- One of two stub axles on which a light instrument arm swings through 100°. The arm carries optics, so it may have no play.
- Datum: the flat seat on the end of the arm's knuckle, with a reamed 5 mm hole along the hinge axis. Another part crosses that hole 11.8 mm in. At one end of the knuckle the seat is the floor of a round recess, 7.5 mm across and 0.6 mm deep, which the pin must fit too.
- Outward from the seat, a ball bearing of 4 x 9 x 4 mm begins at 5.0 mm and ends at 9.0 mm. Its inner ring is 5.88 mm across and turns with the pin. Its outer ring sits in a fixed 9.01 mm bore, which also surrounds most of the space between seat and bearing.
- A spring washer loads both bearings along the axis with 8 N.
- Radial load: 66 N a pin, when 20 N at the grip forces the open arm onto its stop (20 x 64/9.7/2).
- Indoors, with occasional splashes of water, ethanol or dilute bleach.
- 6,000 a year.

Two distances matter: the pin must hold the bearing 5.0 mm from the arm, and touch only its inner ring. A 7 mm collar lies on the knuckle and sets the first. Carried on at full width, it would rub the outer ring, so its last 1 mm is a cone that ends at 4.96 mm, inside the inner ring's 5.88 mm.

The journal is 4.005 mm, a light press in the 4 mm bearing, so no play is left there. It stops 0.2 mm short of the bearing's outer face.

The shank reaches 7 mm into the knuckle, well short of the part that crosses it. At 4.96 mm it leaves 0.04 mm for adhesive.

With 66 N on the pin, the shank bends most at the knuckle's mouth, 7 mm from the bearing's middle: 66 x 7/12 = 39 MPa. Strength decides nothing here.

All diameters share one axis, so it is turned, from free-cutting 303 stainless that needs no plating on the fits.

The model, in FreeCAD:

```python
"""Hinge pin. Its collar lies on the knuckle's end, and sets the arm's place between the bearings."""

import FreeCAD as App
import Part
from FreeCAD import Vector

BOND = 0.04
LUG_OUT = 23
BEARING_W = 4
JOURNAL_D = 4.005
KNUCKLE_X = 14
PIN_D = 5
PIN_DEPTH = 7
PIN_COLLAR = 7


def turned(*profile):
    points = [Vector(x, 0, z) for x, z in profile]
    face = Part.Face(Part.makePolygon(points + points[:1]))
    return face.revolve(Vector(0, 0, 0), Vector(0, 0, 1), 360)


r, collar, journal = (PIN_D - BOND) / 2, PIN_COLLAR / 2, JOURNAL_D / 2
shoulder, end = LUG_OUT - BEARING_W - KNUCKLE_X, LUG_OUT - KNUCKLE_X - 0.2

result = turned((0, -PIN_DEPTH), (r - 0.2, -PIN_DEPTH), (r, 0.5 - PIN_DEPTH), (r, 0), (collar, 0), (collar, shoulder - 1), (r, shoulder),
                (journal, shoulder), (journal, end - 0.3), (journal - 0.3, end), (0, end))
Part.show(result)
```
